- Job: the one structural member of a 71 g quadcopter; it joins motors, circuit boards and battery.
- Datum: centre of its top face, x to the tail.
- Motors on top at (±31.1, ±31.1): bell 13.3 mm across, three M1.4 threads on a 6.6 mm circle, one pointing outward at 25 degrees to x, and a 2.9 mm shaft clip below the foot. Each lifts 0.85 N.
- Four posts, 2.4 mm across, at 18.03 mm from the centre on both axes. They need locating; 1.6 mm screws reach them from below.
- Two rubber bands, 4.4 x 0.7 mm, at x = ±6.5, hold an 18 mm wide battery underneath with 10 N and must not slip off.
- A micro-B USB socket faces down through the middle.
- Three 0.9 mm leads run from each motor to the boards.
- Propellers of 51 mm blow down past it.
- Used outdoors, with crashes. No carbon laminate is in stock.
- 4,000 a year.

With no carbon to hand, I take 7075-T6: light, stiff and, at about 500 MPa, strong for aluminium. The plate is 1.5 mm thick, routed, then tumbled and anodised.

Pads of 7.15 mm radius back the motor bells. Bars join them in a closed ring, and four windows save mass and let air through. The narrowest bar is 3.3 mm; the side bars, at 3.4 mm or more, carry three leads abreast. Half a motor's lift on a side bar gives 0.43 N x 26 mm / 1.2 mm³ = 9 MPa, so crashes govern.

Each motor gets a 3.5 mm hole to clear its clip. The posts stand in seats 2.5 mm across and 0.7 mm deep, with a 0.2 mm lead-in.

An H-shaped opening leaves two tongues 13 mm wide for the bands. Ears 15.8 mm across keep the bands on, and the 4.4 mm gap between the tongues passes the socket. The tightest inside corners have a 0.8 mm radius to suit the cutter.

The part in CadQuery (millimetres):

```python
"""Frame plate. Its top face lies at z = 20, so the datum is at (0, 0, 20) here; x runs to the tail."""

import math
import cadquery as cq

WHEELBASE = 88
MOTOR_XY = WHEELBASE / 2 / math.sqrt(2)
PLATE_TOP, PLATE_T, PLATE_EDGE = 20, 1.5, 0.4
PLATE_UNDER = PLATE_TOP - PLATE_T
PAD_R = 7.15
SIDE_WAIST, SIDE_R = 20.6, 15
END_WAIST, END_R = 24, 33
WINDOW_CORNERS = [(27.2, 27.4, 1.6), (8.4, 17.5, 1.5)]  # x, y, radius
WINDOW_INNER = {-1: (18.7, 7.9, 2.2), 1: (17.3, 8.7, 2.2)}  # the third corner, in front and behind
TONGUE_W, TONGUE_TIP, TONGUE_ROOT, OPENING_W, BAND_SLOT = 13, 2.2, 9.6, 19.2, 1.8  # the bands hook over two tongues
EAR_W, EAR_L, EAR_R = 15.8, 1.9, 0.5  # ears keep a band on its tongue
CUTTER_R = 0.8
RELIEF_D, FOOT_HOLE_D, STACK_HOLE_D = 3.5, 1.5, 1.7
SEAT_D, SEAT_DEPTH, SEAT_LEAD = 2.5, 0.7, 0.2  # seats that locate the four posts
FOOT_PCD = 6.6
FOOT_ANGLES = (60, 180, 300)
LEAD_EXIT = 25  # degrees between a motor's leads and the craft's long axis
STACK_PITCH = 25.5
STACK_R = STACK_PITCH / math.sqrt(2)
POSTS = [(-STACK_R, 0), (0, -STACK_R), (0, STACK_R), (STACK_R, 0)]


def tangent(a, b):
    """The ends of the straight run from circle a to circle b (x, y, radius; a hollow has a negative radius)."""
    dx, dy = b[0] - a[0], b[1] - a[1]
    turn = math.atan2(dy, dx) - math.acos((a[2] - b[2]) / math.hypot(dx, dy))
    return [(x + r * math.cos(turn), y + r * math.sin(turn)) for x, y, r in (a, b)]


def belt(circles):
    """The closed line drawn anticlockwise round these circles."""
    runs = [tangent(a, b) for a, b in zip(circles, circles[1:] + circles[:1])]
    line = cq.Workplane("XY", origin=(0, 0, PLATE_UNDER)).moveTo(*runs[0][0])
    for (_, end), (following, _) in zip(runs, runs[1:] + runs[:1]):
        line = line.lineTo(*end).tangentArcPoint(following, relative=False)
    return line.close()


def rounded(corners):
    """The outline of a polygon whose corners (x, y, radius) are rounded."""
    points, circles = [cq.Vector(x, y) for x, y, _ in corners], []
    for a, b, c, (_, _, r) in zip(points[-1:] + points, points, points[1:] + points[:1], corners):
        into, out = (b - a).normalized(), (c - b).normalized()
        centre = b + (out - into) * (r / abs(into.cross(out).z))
        circles.append((centre.x, centre.y, math.copysign(r, into.cross(out).z)))
    return belt(circles)


def polar(r, angle):
    return r * math.cos(math.radians(angle)), r * math.sin(math.radians(angle))


SIDE_CIRCLE = (0, SIDE_WAIST + SIDE_R, -SIDE_R)
QUARTERS = [(1, 1), (-1, 1), (-1, -1), (1, -1)]


def foot_holes(sx, sy):
    """A motor's foot holes on the plate, set out from the direction in which its leads leave."""
    leads = 90 + sx * (90 + sy * LEAD_EXIT)
    feet = [polar(FOOT_PCD / 2, leads + a) for a in FOOT_ANGLES]
    return [(sx * MOTOR_XY + x, sy * MOTOR_XY + y) for x, y in feet]


def frame_outline():
    hollows = [SIDE_CIRCLE, (-END_WAIST - END_R, 0, -END_R), (0, -SIDE_WAIST - SIDE_R, -SIDE_R), (END_WAIST + END_R, 0, -END_R)]
    return belt([c for (sx, sy), hollow in zip(QUARTERS, hollows) for c in ((sx * MOTOR_XY, sy * MOTOR_XY, PAD_R), hollow)])


def frame_window(sx, sy):
    return belt([(sx * x, sy * y, r) for x, y, r in (*WINDOW_CORNERS, WINDOW_INNER[sx])][::sx * sy])


def frame_middle():
    """The H-shaped opening that leaves the two tongues, and lets the flight board's USB socket through."""
    side = [(TONGUE_TIP, EAR_W / 2, CUTTER_R), (TONGUE_TIP + EAR_L, EAR_W / 2, EAR_R), (TONGUE_TIP + EAR_L, TONGUE_W / 2, CUTTER_R),
            (TONGUE_ROOT, TONGUE_W / 2, CUTTER_R), (TONGUE_ROOT, TONGUE_W / 2 + BAND_SLOT, CUTTER_R), (TONGUE_TIP + EAR_L + BAND_SLOT / 2, OPENING_W / 2, 2)]
    half = [(x, -y, r) for x, y, r in side[::-1]] + side
    return rounded([(s * x, s * y, r) for s in (1, -1) for x, y, r in half])


plate = frame_outline().extrude(PLATE_T)
for opening in [frame_window(*q) for q in QUARTERS] + [frame_middle()]:
    plate = plate.cut(opening.extrude(PLATE_T))
plate = plate.faces(">Z").edges().chamfer(PLATE_EDGE)

result = (
    plate.faces(">Z").workplane(origin=(0, 0, PLATE_TOP))
    .rarray(2 * MOTOR_XY, 2 * MOTOR_XY, 2, 2).hole(RELIEF_D)
    .pushPoints([p for q in QUARTERS for p in foot_holes(*q)]).hole(FOOT_HOLE_D)
    .pushPoints(POSTS).cboreHole(STACK_HOLE_D, SEAT_D, SEAT_DEPTH)
    .pushPoints(POSTS).cskHole(STACK_HOLE_D, SEAT_D + 2 * SEAT_LEAD, 90)
)
```
